On each hub of a crawler, two identical sleeves slide on a 20 mm shaft and do two jobs: they hold a bearing 13 mm from the neighbouring wheel or pulley, and a seal runs on them. Eight per vehicle, sixteen a year.

Take the bearing's face as datum. Its inner ring is 20 mm bore and 27 mm outside. The seal is a 26 × 42 × 7 type with two sprung lips, which touch at between 3.7 and 9.3 mm from the datum, depending on the position. The bearing end enters the lips first during assembly.

An end screw clamps the stack with about 6 kN. Seal and sleeve turn against each other at up to 75 r/min, in seawater with silt at 10 m. Water must not creep along the shaft.

Silt under a lip wears a groove in time. A separate sleeve takes that wear, so the shaft survives.

It is turned from 316 for the seawater, then plunge-ground, hard-chromed and lapped to 26 mm. Plunge grinding leaves no spiral marks that could pump water past the lips, and the chrome resists grit.

The length is 13 mm, faced in a collet so that both ends are square and the clamped stack stays straight. At the bearing end a 30° cone rises from 23.4 mm and opens the lips gently. It ends 2.3 mm from the face, before the nearest lip at 3.7 mm, and the full land runs on to 12.7 mm.

The coned face is the smaller one, about 95 mm². At 6 kN it sees 63 MPa, which 316 bears.

The bore is 20.05 mm. It slides on by hand, and the small gap is filled with sealant to stop water creeping through.

CAD program (CadQuery, mm):

```python
"""Spacer sleeve."""

import math
import cadquery as cq

MAIN_BORE = 20  # bearing 6004, stainless; it lies in grease behind lip seals
SLEEVE_L = 13  # sleeves on the track shaft, bedded in sealant; the hub seals run on them
LAND_D = 26
LEAD_IN_D = 23.4
LEAD_IN = 30
EDGE = 0.3

CONE_L = round((LAND_D - LEAD_IN_D) / 2 / math.tan(math.radians(LEAD_IN)), 1)
BORE = MAIN_BORE + 0.05

profile = [
    (BORE / 2, 0),
    (LEAD_IN_D / 2, 0),
    (LAND_D / 2, CONE_L),
    (LAND_D / 2, SLEEVE_L),
    (BORE / 2, SLEEVE_L),
]

result = (
    cq.Workplane("XZ")
    .polyline(profile)
    .close()
    .revolve(360, (0, 0), (0, 1))
    .faces(">Z")
    .edges()
    .chamfer(EDGE)
    .faces("<Z")
    .edges(cq.selectors.RadiusNthSelector(0))
    .chamfer(EDGE)
)
```
